- Opens and shuts the light path between a sample well and a photon counter in a blood analyzer.
- Driven by a rotary solenoid: 60° of swing, 3 mN m, holding at both ends. Wanted: at most 0.1 s a stroke.
- Datum: the solenoid's shaft, pointing down. It is 3 mm in diameter and 7 mm long, with a flat 1.2 mm from its axis on the side away from the light path when shut.
- The light path is 10.1 mm in diameter, 20 mm from the shaft.
- The chamber is 8 mm high, and the shaft starts 0.3 mm below its ceiling. The blade's way in it is 16 mm wide.
- No light may be reflected past it.
- One for each analyzer; 100 a year.

The blade must cover a 10.1 mm opening 20 mm from its shaft. A straight arm 14 mm wide with round ends overlaps it by about 2 mm all round and keeps 1 mm to the chamber's walls. After 60° its end has moved 20 mm, and 5 mm of free space lies between blade and light.

Low inertia matters more than strength. In aluminium, 1.5 mm thick, the blade has about 3.5 × 10⁻⁷ kg m², so 3 mN m would swing it in some 16 ms before friction.

A blade that thin would sit loosely on a shaft, so a hub of 8 mm diameter uses the shaft's full 7 mm. Hub and blade are milled from one plate, and the bore is broached for the flat, which sets the blade's angle. The bore is 0.015 mm larger in radius than the shaft, for retaining compound. Black anodising keeps reflections down.

The part in CadQuery (millimetres):

```python
"""Shutter. It slides on the flat of the solenoid's shaft, and retaining compound holds it there.

z = 0 is the shaft's start, 0.3 below the chamber's ceiling, and +z points down along the shaft, so the blade lies at the top; +x points to the light path when shut.
"""

import math
import cadquery as cq

GLUE_GAP = 0.015
SHUTTER_HUB = (8, 7)
SHUTTER_SHAFT = (1.5, 1.2)
SHUTTER_W = 14
DARK_WELL = (8, -12)
SOLENOID_AT = (-4, 4)


def flatted(radius, flat):
    """A round section with a flat toward -x."""
    half = math.sqrt(radius**2 - flat**2)
    return cq.Workplane("XY").moveTo(-flat, -half).threePointArc((radius, 0), (-flat, half)).close()


reach, (hub, high) = math.dist(DARK_WELL, SOLENOID_AT), SHUTTER_HUB
shutter = (
    cq.Workplane("XY")
    .pushPoints([(reach / 2, 0)])
    .slot2D(reach + SHUTTER_W, SHUTTER_W)
    .extrude(1.5)
    .union(cq.Workplane("XY").circle(hub / 2).extrude(high))
    .cut(flatted(*[size + GLUE_GAP for size in SHUTTER_SHAFT]).extrude(high))
)

result = shutter
```
